- Purpose: locks the setting screw of a hydraulic valve after adjustment.
- Datum: the body's top face, on which the nut seats.
- Body: flat ring from 12.6 to 21.4 diameter.
- Screw: M12 × 1.25. Its full thread ends between +7.65 and +14.15, depending on the setting, with a 10.4 plain tip above.
- Tightened to about 10 Nm with a spanner while a key holds the screw; loosened for each new setting.
- Exposed to rain and washing.
- 10,000 a year.

The lowest thread end allows 7.65 of height. A thin nut is enough: 10 Nm pulls with 10 / (0.2 × 0.012) = 4.2 kN. At 4.2 thick, less the countersinks, 3.4 of full thread remains, or 2.7 turns.

Hexagon bar of 11SMnPb30, 19 across flats, needs only turning, drilling and tapping. The bearing face is cut in the same chucking as the thread, so the nut pulls square and doesn't tilt the screw. That face runs from 13.4 to 18.8 diameter, 137 mm², and sees 31 MPa.

Both sides are chamfered and countersunk. Thin zinc, 5 microns, keeps off rust and still lets the thread run.

The model, in CadQuery:

```python
"""Locknut."""

from math import cos, radians, tan
import cadquery as cq

SCREW_D = 12
NUT_AF = 19
NUT_T = 4.2
NUT_CORNER_D = 21
NUT_FACE_D = 18.8
NUT_SINK = 13.4


def rise(d0, d1, angle=45):
    """Height of a cone between two diameters, its angle taken from the flat."""
    return abs(d1 - d0) / 2 * tan(radians(angle))


NUT_CHAMFER = rise(NUT_FACE_D, NUT_CORNER_D, 30)
NUT_OUTSIDE = [(NUT_FACE_D, 0), (NUT_CORNER_D, NUT_CHAMFER), (NUT_CORNER_D, NUT_T - NUT_CHAMFER), (NUT_FACE_D, NUT_T)]
NUT_INSIDE = [(NUT_SINK, 0), (SCREW_D, rise(SCREW_D, NUT_SINK, 30)),
              (SCREW_D, NUT_T - rise(SCREW_D, NUT_SINK, 30)), (NUT_SINK, NUT_T)]

hexagon = cq.Workplane("XY").polygon(6, NUT_AF / cos(radians(30))).extrude(NUT_T)

nut = (
    cq.Workplane("XZ")
    .polyline([(d / 2, z) for d, z in NUT_OUTSIDE + NUT_INSIDE[::-1]])
    .close()
    .revolve(360, (0, 0, 0), (0, 1, 0))
    .intersect(hexagon)
)

result = nut
```
